A robot's gearbox closes with this outboard half, which also carries the wheel's side of the axle. Heights are from the seam; x runs from the axle to the nose.

- Axle shaft: acetal, greased once at assembly, 5.4 mm, 13 N, 185 rpm. Its gear, 8.7 mm in radius, reaches 7.8 mm high, with an 11 mm recess down to 5.1 mm.
- Gear pin: 2 mm, at x -11, ending 9.8 mm high; its gear is 7.5 mm in radius up to 2.8 mm high, and the pinion on it, 3.5 mm in radius, ends 8.0 mm high.
- Motor: 20 mm round, 15 mm across flats, front face at x -25.8, 6 mm boss 1.6 mm long.
- Strap eye: 0.8 mm thick, pulling rearward at x -30.8.
- Inboard half: pegs 1.5 x 2 mm at (8.4, ±8.4) and (-23.7, ±9.1); screw pilots 7.5 mm deep at (-22.6, ±5.3) for 2.2 x 13 tapping screws.
- M3 x 22 screws at (-20, ±8.75) also pass 9.3 mm of inboard half, a 1.5 mm bracket and a 2.4 mm nut.
- Standard outer face: 9.3 mm high, with a 4 mm locating boss at x -11. The wheel hub starts at 10 mm.
- 40,000 a year.

The wheel's load makes the axle bore the main concern. Only 1.2 mm of wall is there, so a boss 8 mm across reaches 2.8 mm inward, into the gear's recess. Past its lead-in the 5.5 mm bore bears on 3.7 mm: 13 / (5.4 x 3.7) = 0.65 MPa, at a sliding speed of 0.05 m/s. That is low enough for plain ABS against greased acetal; dry, the bore would wear.

The required locating boss stands right over the gear pin, so it is hollow and holds the pin's end, with 0.5 mm left above it.

Screw lengths set the seats. The M3 heads are sunk 1 mm, so 22 mm of screw passes the nut by 0.5 mm. The tapping screws' heads are sunk 3.2 mm; they reach 6.9 mm into pilots 7.5 mm deep. Pads inside keep material under both.

Sockets of 1.6 mm take the pegs. A cradle with 0.1 mm of play holds the motor, and a hook takes the strap. Everything draws toward the seam or the outer face, so it is injection moulded, with 1° of draft on the walls.

CAD program (CadQuery, mm):

```python
"""Gear cover. The outboard half: peg sockets, sunk screw seats, the wheel's bearing, and the locating boss, which holds the lay pin."""

import math
import cadquery as cq

DRAFT, BORE_DRAFT = 1, 0.6  # degrees, on moulded walls and in bores
BOX_W, BOX_H, BOX_REAR, NOSE_R = 18.6, 22.4, -25.7, 4.5
BOX_WALL, BULKHEAD = 1.2, 1.3
BEARING_D = 8
COVER_BEARING_H = 2.8
NECK_D, NECK_W, NECK_END = 22.2, 17, -37.2
TAB_L, TAB_W, TAB_T, TAB_HOLE = 5, 5.2, 2.8, 2.6
MOUNT_X, MOUNT_Y, MOUNT_HOLE, MOUNT_BOSS = -20, 8.75, 3.1, 5
MOUNT_HEAD, MOUNT_SINK = 5.9, 1  # the heads' seats, sunk so that each screw passes its nut by one pitch and no more
LOCATOR_D, LOCATOR_H = 4, 1.8
HOOK_X, HOOK_POST, HOOK_LIP, HOOK_W, HOOK_GAP, HOOK_H = -30.8, 1.8, 1.6, 5, 1, 2.4
CASE_SCREW_X, CASE_SCREW_Y, CASE_SCREW_BOSS = -22.6, 5.3, 4.6
CASE_SCREW_CLEAR = 2.4
CASE_SCREW_HEAD = 4.4
CASE_SCREW_SINK = 3.2
PEGS = [(x, side * y) for x, y in ((8.4, 8.4), (-23.7, 9.1)) for side in (1, -1)]
PEG_D, PEG_H, PEG_POST, PEG_PLAY = 1.5, 2, 3.4, 0.1
SHAFT_D = 5.4
RUN_PLAY, PIN_PLAY, LEAD_IN = 0.1, 0.05, 0.3  # on the diameter, in gears and bearings and in the lay pin's sockets
BOX_FACE, BOX_NOSE = BOX_W / 2, BOX_H / 2
CEILING = BOX_FACE - BOX_WALL
LAY_X = -11
PIN_D = 2
PIN_L = 18
PIN_ROOM = 0.5
LAY_PIN_Z = -8.2
MOTOR_D, MOTOR_FLATS = 20, 15
MOTOR_PLAY, PILOT_PLAY = 0.1, 0.05  # in the cradle, and round the front boss that locates it
FRONT_BOSS_D = 6
FRONT_BOSS_H = 1.6


def lean(height, angle=DRAFT):
    """How far a drafted wall moves over its height."""
    return height * math.tan(math.radians(angle))


def level(z):
    return cq.Workplane("XY", origin=(0, 0, z))


def put(shape, places, z=0):
    """Copies of a shape at the given places, standing on level z."""
    return level(z).pushPoints(places).eachpoint(lambda loc: shape.moved(loc), True)


def bore(diameter, depth):
    """A hole from z = 0 upward, with its lead-in."""
    r = diameter / 2
    return (
        cq.Workplane("XZ")
        .polyline([(0, 0), (r + LEAD_IN, 0), (r, LEAD_IN), (r, depth), (0, depth)])
        .close()
        .revolve(360, (0, 0, 0), (0, 1, 0))
        .val()
    )


MOUNTS = [(MOUNT_X, s * MOUNT_Y) for s in (1, -1)]
CASE_SCREWS = [(CASE_SCREW_X, s * CASE_SCREW_Y) for s in (1, -1)]


def cradle(diameter, width, x_from, x_to):
    """The upper half of a flat-sided barrel along X, with drafted ends."""
    block = (
        cq.Workplane("XY", origin=((x_from + x_to) / 2, 0, 0))
        .rect(x_to - x_from, 2 * diameter)
        .extrude(width / 2, taper=DRAFT)
    )
    barrel = cq.Workplane("YZ", origin=(x_from, 0, 0)).circle(diameter / 2).extrude(x_to - x_from)
    return barrel.intersect(block)


def hanging_boss(diameter):
    """A boss from the seam up into the floor, thickest at its root."""
    return cq.Solid.makeCone(diameter / 2, diameter / 2 + lean(CEILING + 0.5), CEILING + 0.5)


def hook_window():
    """The room under the hook's lip, which runs on through the neck's wall."""
    depth = HOOK_GAP + 1.5
    spread = 2 * lean(depth, 3.5)
    return (
        cq.Workplane("XY", origin=(HOOK_X + (HOOK_LIP + 0.1) / 2, 0, NECK_W / 2 + HOOK_GAP - depth))
        .rect(HOOK_LIP + 0.1 + spread, HOOK_W + 0.2 + spread)
        .extrude(depth, taper=3.5)
    )


def gear_chamber():
    """The room round the gears, between the bosses of screws and pegs."""
    length = BOX_NOSE - BOX_WALL - BOX_REAR - BULKHEAD
    plan = cq.Sketch().rect(length, BOX_H - 2 * BOX_WALL).vertices(">X").fillet(NOSE_R - BOX_WALL)
    room = (
        cq.Workplane("XY", origin=(BOX_REAR + BULKHEAD + length / 2, 0, 0))
        .placeSketch(plan)
        .extrude(CEILING, taper=DRAFT)
    )
    for diameter, places in ((MOUNT_BOSS, MOUNTS), (CASE_SCREW_BOSS, CASE_SCREWS), (PEG_POST, PEGS)):
        room = room.cut(put(hanging_boss(diameter), places))
    return cq.Workplane(obj=max(room.solids().vals(), key=lambda s: s.Volume()))


def housing_half():
    """What case and cover share. The seam is at z = 0 and the floor on top."""
    plan = (
        cq.Sketch()
        .rect(BOX_NOSE - BOX_REAR, BOX_H)
        .vertices(">X")
        .fillet(NOSE_R)
        .reset()
        .vertices("<X")
        .fillet(0.8)
    )
    half = (
        cq.Workplane("XY", origin=((BOX_NOSE + BOX_REAR) / 2, 0, 0))
        .placeSketch(plan)
        .extrude(BOX_FACE, taper=DRAFT)
        .faces(">Z")
        .edges()
        .fillet(0.5)
        .union(cradle(NECK_D, NECK_W, NECK_END, BOX_REAR + 1))
    )
    # Nose tab
    tab = (
        cq.Workplane("XY", origin=(BOX_NOSE + TAB_L / 2 - 0.5, 0, 0))
        .placeSketch(cq.Sketch().rect(TAB_L + 1, TAB_W).vertices().fillet(0.6))
        .extrude(TAB_T / 2, taper=DRAFT)
    )
    tab_hole = level(0).center(BOX_NOSE + TAB_L / 2, 0).circle(TAB_HOLE / 2).extrude(TAB_T)
    half = half.union(tab).cut(tab_hole)
    # Gear chamber, motor cradle and the seat of the motor's front boss
    pilot = (
        cq.Workplane("YZ", origin=(BOX_REAR - 1, 0, 0))
        .circle((FRONT_BOSS_D + PILOT_PLAY) / 2)
        .extrude(FRONT_BOSS_H + 1.2)
    )
    half = (
        half.cut(gear_chamber())
        .cut(cradle(MOTOR_D + MOTOR_PLAY, MOTOR_FLATS + MOTOR_PLAY, NECK_END - 1, BOX_REAR))
        .cut(pilot)
    )
    # Strap hook, over a window through which the mould forms its lip
    root, under, top = NECK_W / 2, NECK_W / 2 + HOOK_GAP, NECK_W / 2 + HOOK_H
    hook = (
        cq.Workplane("XZ")
        .polyline([
            (HOOK_X - HOOK_POST, root), (HOOK_X, root), (HOOK_X, under), (HOOK_X + HOOK_LIP, under),
            (HOOK_X + HOOK_LIP - 0.2, top), (HOOK_X - HOOK_POST + 0.8, top),
        ])
        .close()
        .extrude(HOOK_W / 2, both=True)
    )
    mount_hole = cq.Solid.makeCone(MOUNT_HOLE / 2 + lean(BOX_FACE, BORE_DRAFT), MOUNT_HOLE / 2, BOX_FACE)
    return half.union(hook).cut(hook_window()).cut(put(mount_hole, MOUNTS))


seat = BOX_FACE - CASE_SCREW_SINK
pads = (
    level(seat - BOX_WALL)
    .pushPoints(CASE_SCREWS)
    .circle(CASE_SCREW_HEAD / 2 + 0.9)
    .extrude(CASE_SCREW_SINK)
    .union(level(CEILING - MOUNT_SINK).pushPoints(MOUNTS).circle(MOUNT_HEAD / 2 + 0.9).extrude(BOX_WALL))
    .intersect(gear_chamber())
)

locator = cq.Solid.makeCone(LOCATOR_D / 2, LOCATOR_D / 2 - lean(LOCATOR_H), LOCATOR_H)
cover = (
    housing_half()
    .union(pads)
    .union(put(locator, [(LAY_X, 0)], BOX_FACE))
    .faces(">Z")
    .edges()
    .fillet(0.4)
)
lay_socket = bore(PIN_D + PIN_PLAY, LAY_PIN_Z + PIN_L + PIN_ROOM - CEILING)
cover = cover.cut(put(lay_socket, [(LAY_X, 0)], CEILING))

bearing = cq.Solid.makeCone(BEARING_D / 2, BEARING_D / 2 + 0.1, COVER_BEARING_H + 0.5)
shaft_hole = bore(SHAFT_D + RUN_PLAY, BOX_WALL + COVER_BEARING_H)
cover = (
    cover.union(put(bearing, [(0, 0)], CEILING - COVER_BEARING_H))
    .cut(put(shaft_hole, [(0, 0)], CEILING - COVER_BEARING_H))
)

mount_seats = (
    level(BOX_FACE - MOUNT_SINK)
    .pushPoints([(x, y + math.copysign(MOUNT_HEAD / 2, y)) for x, y in MOUNTS])
    .slot2D(2 * MOUNT_HEAD, MOUNT_HEAD, 90)
    .extrude(MOUNT_SINK)
)
cover = cover.cut(mount_seats)

socket, cored = PEG_H + LEAD_IN, 2 * PEG_H
cover = (
    cover.cut(put(bore(PEG_D + PEG_PLAY, socket), PEGS))
    .cut(put(cq.Solid.makeCone(PEG_D / 2, PEG_D / 2 - lean(cored), cored), PEGS, socket))
)

screw_hole = cq.Solid.makeCone(CASE_SCREW_CLEAR / 2 + lean(seat, BORE_DRAFT), CASE_SCREW_CLEAR / 2, seat)
cover = (
    cover.cut(put(screw_hole, CASE_SCREWS))
    .cut(level(seat).pushPoints(CASE_SCREWS).circle(CASE_SCREW_HEAD / 2).extrude(CASE_SCREW_SINK))
)

result = cover
```
